The owner lifts the pool robot's dirt basket out by this handle, often with wet hands. It is screwed to the basket's flat top plate, which is zero for all heights.

Two 3.5 mm thread-forming screws come up through the plate, 58 mm to either side of its middle, and reach 10.5 mm above it. The robot's lid has a rib 36.5 mm above the plate that keeps the basket down in use. The handle should end close under it without touching. Four fingers must fit beneath.

With a clogged mesh the basket comes up full of water, which makes 55 N. The handle sees chlorinated water and is pulled a few times a week. 20,000 a year.

The lid's rib sets the height: the handle ends 35.5 mm above the plate, 1 mm under it. With a bar 3.4 mm thick, 32 mm remain for the fingers, over a width that narrows from 108 mm at the feet to 77 mm.

It is one ABS arch, injection moulded, 18 mm wide at the foot to spread the pull over the fingers. The width alone wouldn't keep it from cutting into a wet hand: at 55 N a sharp lower edge would still bite. So the inner edges of the bar, its shoulders and the legs are rounded by 1 mm, with the mould's parting line where the rounding meets the sides. The arch's inner corners have the same radius, so that the rounding runs through them without a break. The sides thin slightly upward for release. Sloping shoulders let the core reach up under the arch, so the mould needs no slides.

At 55 N spread over the fingers, with the feet taken as free to turn, the bar sees about 32 MPa (1,070 N mm / 33 mm³). ABS bears that, and the screwed feet lower it.

Each foot has a round boss, 8.6 mm across and 13 mm high, with an 11.2 mm deep hole for its screw. It gives the thread full depth where the arch alone is too thin.

CAD program (build123d, mm):

```python
"""Handle of the dirt basket (the canister). z is up and the handle runs along y; the top plate's upper face, zero in the brief, lies at z = 220.5 here, with its middle at x = 190.5, y = 0."""

import math
from itertools import accumulate
from build123d import *

SKIN = 2.5
DRAFT = 1
LEAST_DRAFT = 0.6
PILOT = {2.9: 2.3, 3.5: 2.8, 4.2: 3.3}  # cored holes for thread-forming screws
CAN_X = 190.5
CAN_L = 135
CAN_W = 236
CAN_TOP = 218
CAN_R = 12
HANDLE_Y = 58
HANDLE_TOP = 256
EDGE_R = 1  # where the fingers pull, and in the arch's inner corners


def tan(a):
    return math.tan(math.radians(a))


FRONT = Plane.YZ


def outline(*runs, steps=None):
    """A closed sketch. A point is a corner, a list of points a smooth curve, and a list of three an arc; lines join them. The sections of a loft share their curve's steps."""
    edges, ends = [], []
    for run in runs:
        points = [Vector(p) for p in (run if isinstance(run, list) else [run])]
        if len(points) > 1:
            edges.append(Edge.make_three_point_arc(*points) if len(points) == 3 else Edge.make_spline(points, parameters=steps and [0, *accumulate(steps)]))
        ends.append((points[0], points[-1]))
    edges += [Edge.make_line(a[1], b[0]) for a, b in zip(ends, ends[1:] + ends[:1]) if (a[1] - b[0]).length > 1e-6]
    face = Face(Wire.combine(edges)[0])
    return face if face.normal_at().Z > 0 else -face


def rounded(points, radius):
    face = outline(*points)
    return face.fillet_2d(radius, face.vertices())


def oblong(length, width, radius=0, at=(0, 0)):
    corners = [(at[0] + i * length / 2, at[1] + j * width / 2) for i, j in ((-1, -1), (1, -1), (1, 1), (-1, 1))]
    return rounded(corners, radius) if radius else outline(*corners)


def both_halves(half):
    return [*half, *[(-a, b) for a, b in half[::-1] if a]]


def prism(face, start, end, plane=Plane.XY, draft=0):
    """An extrusion from one height to another, which narrows by its draft on the way."""
    with BuildPart() as made:
        extrude(plane.offset(start) * face, amount=abs(end - start), dir=plane.z_dir * math.copysign(1, end - start))
    if not draft:
        return made.part.solid()
    walls = [f for f in made.faces() if abs(f.normal_at().dot(plane.z_dir)) < 0.01]
    return made.part.solid().draft(walls, Plane(plane.offset(start).origin, z_dir=plane.z_dir * math.copysign(1, end - start)), draft)


def post(d, start, end, at=(0, 0), plane=Plane.XY, draft=0):
    """A round boss or hole, d across at its start."""
    base = Plane(plane.from_local_coords((*at, start)), plane.x_dir, plane.z_dir * math.copysign(1, end - start))
    length = abs(end - start)
    return Solid.make_cone(d / 2, d / 2 - length * tan(draft), length, base) if draft else Solid.make_cylinder(d / 2, length, base)


def pilot(size, mouth, floor, at=(0, 0), plane=Plane.XY):
    """The cored hole for a thread-forming screw, with its lead-in."""
    return post(PILOT[size] + 0.1, mouth, floor, at, plane, LEAST_DRAFT).fuse(post(PILOT[size] + 1, mouth, mouth + math.copysign(0.6, floor - mouth), at, plane, 45))


def rib(face, at, thickness, plane, root, draft=LEAST_DRAFT):
    """An upright rib with that side view, which thins from the height of its root."""
    slab = prism(face, at - thickness / 2, at + thickness / 2, plane)
    return slab.draft([f for f in slab.faces() if abs(f.normal_at().dot(plane.z_dir)) > 0.99], Plane.XY.offset(root), draft)


def pair(*shapes, about=Plane.XZ):
    return [*shapes, *[s.mirror(about) for s in shapes]]


def can_plan(grow):
    return oblong(CAN_L + 2 * grow, CAN_W + 2 * grow, CAN_R + grow, (CAN_X, 0))


def handle_arch(wall):
    return outline(*both_halves([(HANDLE_Y - wall, CAN_TOP - 0.2 * wall), (50 - 0.9 * wall, HANDLE_TOP - 8 - 0.4 * wall), (40 - 0.4 * wall, HANDLE_TOP - wall)]))


foot, inner = CAN_TOP + SKIN, handle_arch(3.4)
with BuildPart() as handle:
    add([rib(handle_arch(0), CAN_X, 18, FRONT, CAN_TOP), *pair(post(8.6, foot, foot + 13, (CAN_X, HANDLE_Y), draft=DRAFT))])
    add([prism(inner.fillet_2d(EDGE_R, inner.vertices()), CAN_X - 10, CAN_X + 10, FRONT), prism(can_plan(0), CAN_TOP - 1, foot), *pair(pilot(3.5, foot, foot + 11.2, (CAN_X, HANDLE_Y)))], mode=Mode.SUBTRACT)
    fillet([edge for edge in handle.edges() if abs(edge.center().Y) < 1 and edge.center().Z < HANDLE_TOP - 1], EDGE_R)  # the bar's lower edges; the rounding runs on over the shoulders and down the legs

result = handle.part
```
